Two clamps, one on each side, hold a small vise on a tilting table. Heights count from the table's surface, distances from the vise's side.

- The vise has a side groove 5 mm deep, from 7 to 17 mm high. Its inside corners have a radius of 1.5 mm, so its floor is flat for only the first 3.5 mm.
- The table has an M4 thread 4.5 mm outside the vise. Its edge lies 22 mm outside the vise.
- A 5 kg part and the 2 kg vise, tilted by 20°, pull with 23 N along the slope; a hand adds 50 N. Friction at 0.15 must hold this, so each clamp has to press with at least 245 N.
- The vise comes off now and then, and must go back without fitting work.
- Oily hands, some coolant.
- 240 clamps a year.

I take a stepped block of C45, milled, drilled and blackened against oily hands. It is 10 mm wide and 12 mm high, with a 4.5 mm hole for an M4 screw.

The toe's underside is at 7 mm, level with the groove's floor. It is 5 mm thick and enters the groove by 4 mm, 1 mm short of its bottom; the body stays 0.5 mm off the vise, so the body never pushes it sideways.

As drawn, the toe does not seat: its sharp lower edge reaches 0.5 mm past the flat floor and stands on the groove's radius, 0.09 mm too high, where it pushes the vise sideways. Before the clamp is made, this edge must get a chamfer of 1 mm, which ends the toe's flat 0.5 mm short of the radius. The sums below keep the full length of the toe, which is on the safe side.

Under the body, 0.5 mm is cut away except for a heel 2.5 mm long at the outer end. So the clamp bears only on heel and toe, and the screw's pull must reach the vise. Even if the toe bears only at its very end, 8.5 mm from the screw against 3.75 mm for the heel, it gets 31 %. A screw pull of 2,000 N then presses with 610 N, more than twice what is needed. The toe's root sees 610 x 4.5 / 42 = 65 MPa.

CAD program (OpenSCAD, mm):

```openscad
// Toe clamp.
// Its toe, toward +y, bears in the vise's side groove.
// Origin on the table's surface, on the screw's axis; the vise's side lies at y = 4.5.

$fn = 96;

eps = 0.01;

CLEARANCE_4 = 4.5;
SIDE_GROOVE_Z = 7;
TOE_H = 12;
WIDTH = 10;

// Extrudes a (y, z) profile along x, centred on the origin.
module prism_x(points, width) {
    rotate([90, 0, 90])
        linear_extrude(height = width, center = true)
            polygon(points);
}

module toe_clamp() {
    difference() {
        prism_x([
            [-5, 0], [-2.5, 0], [-2.5, 0.5], [4, 0.5],
            [4, SIDE_GROOVE_Z], [8.5, SIDE_GROOVE_Z], [8.5, TOE_H], [-5, TOE_H]
        ], WIDTH);
        translate([0, 0, -eps])
            cylinder(d = CLEARANCE_4, h = TOE_H + 2 * eps);
    }
}

toe_clamp();
```
